- Gives a robotic mower's drive wheel its grip on wet grass, up slopes of 35 per cent.
- Wheel: glass-filled polypropylene, 26 mm wide. Its rim is 97 mm in radius near the middle and 96.7 mm at the edges, with a bead 3 mm wide and 2 mm high round the middle.
- The axle runs about 108 mm above the ground.
- Load: 36 N on the level, up to 110 N when the mower tips onto one wheel. Drive force at the tread reaches 69 N.
- Two on each mower, 60,000 a year.
- It must not work loose or creep round the rim in sun, rain or frost.

Moulding the tyre straight onto the wheel saves a fitting step and leaves nothing to creep. I choose a TPE, which can be injected like the wheel itself and, in a grade made for it, bonds to polypropylene. The rim's bead fills a groove in the tyre and holds it sideways as well.

The tread's radius is 104 mm, so 7 mm of TPE lies over the rim and 5 mm over the bead. Its edges are bevelled.

Sixteen cleats reach 109 mm to bite into turf. Each is 5 mm high, 3.4 mm wide at the top and about 6 mm at the root, so it resists folding under drive force. They stop 2 mm short of each side, and taper by 0.6 degrees from the middle toward both ends, so that they leave a mould that parts round the middle and opens along the axle.

The cost is a rougher ride on paving: between cleats the axle drops by up to 1.8 mm.

The part in build123d (millimetres):

```python
"""Tyre."""

import math
from build123d import *
from build123d.topology import SkipClean

WHEEL_R = 109
WHEEL_W = 26
RIM_R = 97
TREAD_R = 104
CLEATS = 16
CLEAT_W = 4


def tan(degrees):
    return math.tan(math.radians(degrees))


def outline(*runs):
    """A closed flat face: a list of points is a curve through them, a single point a corner."""
    edges, last, first = [], None, None
    for run in runs:
        points = [Vector(p) for p in (run if isinstance(run, list) else [run])]
        first = points[0] if first is None else first
        if last is not None and (last - points[0]).length > 1e-6:
            edges.append(Edge.make_line(last, points[0]))
        if len(points) > 1:
            edges.append(Edge.make_spline(points))
        last = points[-1]
    if (last - first).length > 1e-6:
        edges.append(Edge.make_line(last, first))
    return Face(Wire(edges))


def turned(*points):
    """A body of revolution about z through (radius, z); a third number rounds that corner."""
    profile = outline(*(p if isinstance(p, list) else p[:2] for p in points))
    for r, z, radius in (p for p in points if isinstance(p, tuple) and p[2:]):
        profile = profile.fillet_2d(radius, [profile.vertices().sort_by_distance((r, z))[0]])
    return Solid.revolve(Plane.XZ * profile, 360, Axis.Z)


def one(shapes):
    """The largest solid of a result."""
    return max((s for shape in (shapes if isinstance(shapes, list) else [shapes]) for s in shape.solids()), key=lambda s: s.bounding_box(optimal=False).diagonal)


def union(first, *others):
    with SkipClean():
        return one(first.fuse(*others))


def grown(points, by):
    """A polygon with every side moved outward."""
    corners = [Vector(p) for p in points]
    sides = list(zip(corners, corners[1:] + corners[:1]))
    turn = math.copysign(1, sum(a.cross(b).Z for a, b in sides))
    outward = [(b - a).normalized().cross(Vector(0, 0, turn)) for a, b in sides]
    moved = [p + (a + b) * (by / (1 + a.dot(b))) for p, a, b in zip(corners, outward[-1:] + outward[:-1], outward)]
    return [(p.X, p.Y) for p in moved]


def tapered(points, z0, z1, degrees):
    """A flat-sided prism on an outline at z0, narrowing toward z1."""
    low, high = [[(*p, z) for p in corners] for corners, z in ((grown(points, 0), z0), (grown(points, -abs(z1 - z0) * tan(degrees)), z1))]
    sides = zip(low, low[1:] + low[:1], high[1:] + high[:1], high)
    return Solid(Shell([Face(Wire.make_polygon(corners)) for corners in (low, high, *sides)])).fix()


mid = WHEEL_W / 2
with BuildPart() as tyre:
    add(turned((RIM_R - 0.3, 0), (TREAD_R - 1.5, 0), (TREAD_R - 0.2, 1.5), (TREAD_R, mid), (TREAD_R - 0.2, WHEEL_W - 1.5), (TREAD_R - 1.5, WHEEL_W), (RIM_R - 0.3, WHEEL_W),
               (RIM_R, mid + 1.5), (RIM_R + 2, mid + 1.5), (RIM_R + 2, mid - 1.5), (RIM_R, mid - 1.5)))
    section = [(TREAD_R - 1, -CLEAT_W / 2 - 1.2), (WHEEL_R, -CLEAT_W / 2 + 0.3), (WHEEL_R, CLEAT_W / 2 - 0.3), (TREAD_R - 1, CLEAT_W / 2 + 1.2)]
    cleat = union(*(tapered(section, mid, z, 0.6) for z in (2, WHEEL_W - 2)))
    add([cleat.rotate(Axis.Z, 360 * k / CLEATS) for k in range(CLEATS)])

result = tyre.part
```
